Please draw the propeller that must drive water aft while turning anticlockwise, seen from astern. It runs in a duct of 78 mm bore on a flooded outrunner motor.

Datum is the aft face of the motor's rotor, on the axis. The rotor is a bell 36 mm in diameter that reaches 27 mm forward of this face. The face has two M3 threads, 9.5 mm either side of the axis, for cap screws with heads 3 mm high. A fixed hub of 40 mm diameter ends 28 mm forward of the face, and a fixed tail cone, also 40 mm, begins 8 mm aft of it.

The motor gives 0.4 N m at 3000 rpm, with peaks of 0.55 N m, and we want about 30 N of thrust. It also runs in reverse. Salt water with some grit; 40 a year.

Twisted blades on a thin cup would need a costly mould, so at this number the propeller is printed in PA12.

The hub is a cup over the rotor bell, 41 mm outside with a wall of about 2.3 mm, so it runs in line with the fixed hub and the tail cone. It stops 2 mm short of the fixed hub. Its end is 3 mm thick, and with the screw heads on it 2 mm remain to the tail cone. At peak torque each screw carries 0.55 / 0.019 = 29 N.

Three left-handed blades reach 76 mm diameter, 1 mm clear of the duct all round. A pitch of 72 mm at 50 turns a second gives 3.6 m/s, above the 3 m/s or so that 30 N needs through this annulus.

The blades thin from about 3.7 mm at the hub to 2 mm at the tip, while the chord grows from about 27 to 34 mm. Their sections are plain ellipses, which work alike in reverse.

CAD program (build123d, mm):

```python
"""Left propeller. z points aft, and the aft face of the rotor, the brief's datum, lies at z = 40."""

from math import atan, degrees, pi
from build123d import *

M3_CLEAR = 3.4
HUB_R = 20
STATOR_Z = 14
ROTOR_R, ROTOR_END, PROP_R, PROP_END, PROP_Z, PROP_PITCH, PROP_SCREW_R = 18, 40, 38, 43, 29, 72, 9.5
ON = (Align.CENTER, Align.CENTER, Align.MIN)
CUT = Mode.SUBTRACT
SIDES = (1, -1)
X = Vector(1, 0, 0)
Y = Vector(0, 1, 0)
PROP_SCREWS = [Pos(s * PROP_SCREW_R, 0, PROP_END) for s in SIDES]


def make_right_propeller():
    with BuildPart() as blade:
        for r, chord, thick in ((HUB_R - 3, 24, 4), (28, 32, 3), (PROP_R + 1, 34, 2)):
            with BuildSketch(Plane((r, 0, PROP_Z), Y, X)):
                Ellipse(chord / 2, thick / 2, rotation=degrees(atan(PROP_PITCH / (2 * pi * r))))
        loft()
        Cylinder(PROP_R, PROP_END, align=ON, mode=Mode.INTERSECT)
    with BuildPart() as propeller:
        with Locations((0, 0, STATOR_Z)):
            Cylinder(HUB_R + 0.5, PROP_END - STATOR_Z, align=ON)
        with PolarLocations(0, 3):
            add(blade.part)
        Cylinder(ROTOR_R + 0.15, ROTOR_END, align=ON, mode=CUT)
        with Locations(*PROP_SCREWS):
            Hole(M3_CLEAR / 2, PROP_END - ROTOR_END)
    return propeller.part


with BuildPart() as propeller:
    add(make_right_propeller())
    mirror(about=Plane.XZ, mode=Mode.REPLACE)

result = propeller.part
```
